Please draw the main cross-member of a 12 kV switch frame. Datum: x from the middle, y = 0 at the front face with the rear positive, z = 0 at the poles' deck level.

- Three poles bear on the front at x = −210, 0 and 210. M10 bolts go in from behind at z = 13 and 37. Dowels of 10 at ±22 from each pole, z = 25, sit in 8 mm backing plates behind the face. Each stroke ends in a blow of about 160 N·m per pole (estimate).
- A spring bridge joins the front at x = 65 to 145, z = 81 to 89. It is pushed up with 2,050 N, 36 in front. Its two 5 mm gussets, at x = 65 to 70 and 140 to 145, join the front below it, down to z = 1.
- Under z = −5 hang three shaft plates (left faces x = −55, 49, 145; y = 6 to 43), an earth lug (y = 48 to 52), a stop bar (y = 54.5 to 59.5) and a guide on two M6 at x = −40 and −26, y = 20.
- Side plates: inner faces x = ±321, rear flanges from y = 69.

1,200 a year, indoors.

Poles, shaft plates and spring bridge all load this beam, and its pole bolts go in from behind. That points to a channel with its open side to the rear: 3 mm S235, laser cut, folded, welded between the side plates and powder coated.

The channel is 100 high, from z = −5 to 95. With an outside bend radius of 6 the web is flat from z = 1 to 89, so the whole root of the spring bridge and its gussets lies on flat metal. The bridge brings in 2,050 N x 36 mm = 74 N·m.

The shaft plates at x = 49 and 145 pull down as hard as the bridge pushes up, so this moment, which acts in front of the web, tries to press the flanges together at the rear. The sheet can't carry it alone: even 200 mm of its length has only 200 x 3²/6 = 300 mm³, which makes 247 N/mm² against a yield of 235. Two ribs of 6 mm S235, separate parts, must therefore be welded into the channel right above those plates, at x = 49 to 55 and 145 to 151. They fill it from flange to flange and from y = 3 to 61. About their middle the moment is 2,050 N x 68 mm = 139 N·m, and their 2 x 6 x 58²/6 = 6,728 mm³ carry it at 21 N/mm².

The flanges are 61 deep. The lower one therefore backs the shaft plates, the earth lug and the stop bar, whose rear face is at 59.5. The side plates' flanges start at 69, so the beam runs the full 642 mm without notches.

Bolt holes are 11 for M10. The dowel holes are 10.2, because the backing plates locate the dowels and the thin web should only let them pass. Two 6.6 holes in the lower flange take the guide's screws.

The model, in CadQuery:

```python
"""Middle beam. A channel, open to the rear; y = 0 is its front and z = 0 the level of the decks."""

import cadquery as cq

SHEET = 3
FRAME_X = 324
INNER_X = FRAME_X - SHEET
BEAM_Y, BEAM_BACK, BEAM_Z = -72, -11, (488, 588)
POLE_PITCH = 210
POLE_X = (-POLE_PITCH, 0, POLE_PITCH)
DECK_Z = 493
SUPPORT_BOLT_Z = (13, 37)
DOWEL_D = 10
DOWEL_X = 22
DOWEL_Z = sum(SUPPORT_BOLT_Z) / 2
LINK_BOLT = (-52, 437)
LINK_GUIDE_BOLT_X = (-40, -26)


def both(half, middle=0):
    return middle - half, middle + half


depth = BEAM_BACK - BEAM_Y
low, high = BEAM_Z[0] - DECK_Z, BEAM_Z[1] - DECK_Z

channel = (
    cq.Workplane("XY", origin=(0, 0, low))
    .box(2 * INNER_X, depth, high - low, centered=(True, False, False))
    .edges("|X and <Y")
    .fillet(2 * SHEET)
)
inside = (
    cq.Workplane("XY", origin=(0, SHEET, low + SHEET))
    .box(2 * INNER_X, depth - SHEET, high - low - 2 * SHEET, centered=(True, False, False))
    .edges("|X and <Y")
    .fillet(SHEET)
)
bolt_holes = (
    cq.Workplane("XZ")
    .pushPoints([(x, z) for x in POLE_X for z in SUPPORT_BOLT_Z])
    .circle(11 / 2)
    .extrude(-SHEET)
)
dowel_holes = (
    cq.Workplane("XZ")
    .pushPoints([(x, DOWEL_Z) for pole in POLE_X for x in both(DOWEL_X, pole)])
    .circle((DOWEL_D + 0.2) / 2)
    .extrude(-SHEET)
)
link_holes = (
    cq.Workplane("XY", origin=(0, 0, low))
    .pushPoints([(x, LINK_BOLT[0] - BEAM_Y) for x in LINK_GUIDE_BOLT_X])
    .circle(6.6 / 2)
    .extrude(SHEET)
)

result = channel.cut(inside).cut(bolt_holes).cut(dowel_holes).cut(link_holes)
```
